A tray's release button needs a small guard in its face, so that nobody presses it by accident. The guard moves 2.4 mm down to lock and shows its state.

Datum: z from the front's mid-height, y from the front body's back. The button's face has a channel 3.3 wide, its floor at y -21, closed at z 9 and open below. A slot 1.6 wide goes on through to y -19.8 and ends at z -1.7. On the rear side are two grooves, 1.6 wide and 0.6 deep, at z 7 and 4.6. The button's face is at y -22.2.

The fixed floor under the button is at z -11.6, 1.7 mm thick, with a hole 3.8 × 2.2 centred at y -18.95. Blocking the button there takes up to 10 N sideways. The guard goes in from below and is worked by a fingertip. 100,000 a year.

One moulding can be grip, click and bolt together, so there is no separate spring. The material is PC-ABS V0.

A pad 3 wide fills the channel, with six small ribs for the fingertip. A neck of 1.3 passes the slot and carries a back plate 1.4 thick.

Above the neck the plate is a spring arm. Its nose sits in one of the two grooves and bends the arm 0.55 on the way between them. Over 9 mm that strains it 1.5 × 1.4 × 0.55 / 9² = 1.4 %, low enough to repeat.

Below, the plate ends in a bolt that reaches 1.7 past the pad. When the pad comes down on the floor, the bolt is about 1.7 deep in the hole. Its 3 × 1.4 section sees only 2.4 MPa from 10 N.

A plain two-plate mould, parted through the middle of the neck, makes it without slides.

The model, in OpenSCAD:

```openscad
// Lock slider.

$fn = 96;

HALF_H = 13.5;
WALL = 2;
IN_H = HALF_H - WALL;
SLIDER_W = 3;
NECK_W = 1.3;
SLIDE = 2.4;
PLAY = 0.15;
SLIDER_Z = [SLIDE - IN_H - 0.1, 9];
NECK_TOP = -2;
DETENT_Z = 7;
DETENT = 0.55;
BOLT_L = 1.7;
GRIPS = [for (i = [0:5]) 7.2 - 1.55 * i];
GRIP_R = 0.4;
PAD_Y = -22.15;
LIP_Y = [-21, -19.8];
ARM_T = 1.4;

low = SLIDER_Z[0];
high = SLIDER_Z[1];
pad_back = LIP_Y[0] - PLAY;
arm = LIP_Y[1] + PLAY;
eps = 0.01;

// Extrudes a profile drawn in (y, z) to width w, centred on x = 0
module across(w) {
    rotate([90, 0, 90])
        linear_extrude(height = w, center = true)
            children();
}

module pad() {
    translate([PAD_Y, low])
        square([pad_back - PAD_Y, high - low]);
}

module grips() {
    for (z = GRIPS)
        translate([PAD_Y + 0.1, z])
            circle(r = GRIP_R);
}

// Back plate: above the neck the detent's spring arm, below it the bolt that drops into the bezel's floor
module back_plate() {
    polygon([
        [arm, low - BOLT_L],
        [arm + ARM_T, low - BOLT_L],
        [arm + ARM_T, DETENT_Z + 1],
        [arm, DETENT_Z + 1],
        [LIP_Y[1] - DETENT, DETENT_Z],
        [arm, DETENT_Z - 1],
    ]);
}

// Runs eps into the pad and the back plate
module neck() {
    translate([pad_back - eps, low])
        square([arm - pad_back + 2 * eps, NECK_TOP - low]);
}

union() {
    across(SLIDER_W) {
        pad();
        grips();
        back_plate();
    }
    across(NECK_W) neck();
}
```
